An air cylinder stands behind a sliding door and moves it up and down by 400. Something has to tie its rod to the door: that is your part, 30 a year.

The rod ends in an M8 thread 14 long, with a lock nut under it. Take the rod's tip as the datum. The door is an aluminium plate 9.5 thick, whose flat back face is 15 in front of the rod's axis and extends well above and below the tip. It can be drilled and tapped, but nothing may stand out from its front. Tools reach the joint only from behind.

The rod pushes with 157 N; when it holds the door up, it carries about 100 N. Rails guide the door, so no side load arises. The place is dry.

With nothing allowed to stand out from the door's front, the screws must come from behind and end inside the plate. Two M5 screws pass through the lug and enter the door by 7 mm.

The lug is a block of 32 x 28 x 40, milled from 6061 bar. From below it has an M8 hole 19 deep. The rod's thread needs 14, so there is some room to set the door's height before the nut is locked. The cross screws sit 16 above the rod's tip, where 8 mm of metal separates them from that hole.

The push acts 15 off the door's face, a moment of 2.4 N m. The block leans on its upper edge, 10 above the screws, so they share a pull of 235 N. That is little for two M5, and a lighter shape would only cost more milling.

CAD program (OpenSCAD, mm):

```openscad
// Door lug. The origin is on the rod's axis, 445 below the rod's tip, which is at z = ROD_END. z points up, and the door lies toward -y.

$fn = 96;

eps = 0.01;

DOOR_TRAVEL = 400;
ROD_END = DOOR_TRAVEL + 45;

width = 32;
y_front = -15;
y_back = 13;
z_bottom = ROD_END - 14;
z_top = ROD_END + 26;

rod_bore = 8;
rod_bore_top = ROD_END + 5;

screw_clear = 5.5;  // M5
screw_length = 35;
screw_x = 8;
screw_z = ROD_END + 16;

// Clearance holes for the lug screws, whose heads bear on the back face.
module screw_holes() {
    for (x = [-screw_x, screw_x])
        translate([x, y_back + eps, screw_z])
            rotate([90, 0, 0])
                cylinder(d = screw_clear, h = screw_length + eps);
}

difference() {
    translate([-width / 2, y_front, z_bottom])
        cube([width, y_back - y_front, z_top - z_bottom]);

    translate([0, 0, z_bottom - eps])
        cylinder(d = rod_bore, h = rod_bore_top - z_bottom + eps);

    screw_holes();
}
```
